A welded bellows in a wafer chamber needs a moving guard against chips and dust. The guard hangs from the door's fork. Take the fork's shoulder as z = 0. Below it is a 59.9 mm spigot, 7 mm long, with two opposed M3 holes at z = -3.5. The lip above is 63.6 mm across, and the guard shouldn't stand out past it. Inside runs a fixed sleeve, 56 mm outside, which must never be touched. At the top of the stroke, with the fork set highest, the sleeve's upper edge is at z = -79.5. At the bottom, with the fork set lowest, the chamber's pocket floor comes up to z = -81.5. It works in vacuum at 75 mm/s and carries only its own weight. Make 400 a year.

Length is the tight dimension. The guard has to reach past -79.5 mm to keep covering the sleeve and stop short of -81.5. At 80 mm it overlaps by 0.5 mm in the worst case and clears the floor by 1.5.

It is turned from 6061-T6 tube, 62.5 mm outside and 60 inside. The 1.25 mm wall stays within the fork's lip, leaves 2 mm to the sleeve all round, and weighs about 50 g, so it adds little to the moving mass.

The bore is 0.1 mm larger than the spigot so that it slides on. To take up that play, two saw cuts 0.8 mm wide and 8 mm deep stand either side of each screw hole and free a tab about 15 mm wide. The screw draws the tab onto the spigot without pulling the whole tube out of round. The 3.4 mm screw holes are cross-drilled in one pass. A small chamfer at the top of the bore starts it on the spigot.

The part in OpenSCAD (millimetres):

```openscad
// Shroud. Its top is z = 0; each screw draws a slit tab onto the fork's spigot.

$fn = 192;
eps = 0.01;

M3_CLEAR = 3.4;
SHROUD_OD = 62.5;
SHROUD_ID = 60;
SHROUD_L = 80;
SHROUD_SCREW_DROP = 3.5;
SLIT_W = 0.8;
SLIT_L = 8;
SLIT_OFFSET = 8;
LEAD_IN = 0.4;

module tube() {
    rotate_extrude()
        polygon([
            [SHROUD_ID / 2, -SHROUD_L],
            [SHROUD_OD / 2, -SHROUD_L],
            [SHROUD_OD / 2, 0],
            [SHROUD_ID / 2 + LEAD_IN, 0],
            [SHROUD_ID / 2, -LEAD_IN]
        ]);
}

module shroud() {
    difference() {
        tube();
        for (y = [-SLIT_OFFSET, SLIT_OFFSET])
            translate([-SHROUD_OD, y - SLIT_W / 2, -SLIT_L])
                cube([2 * SHROUD_OD, SLIT_W, SLIT_L + eps]);
        translate([0, 0, -SHROUD_SCREW_DROP])
            rotate([0, 90, 0])
                cylinder(h = 2 * SHROUD_OD, r = M3_CLEAR / 2, center = true);
    }
}

shroud();
```
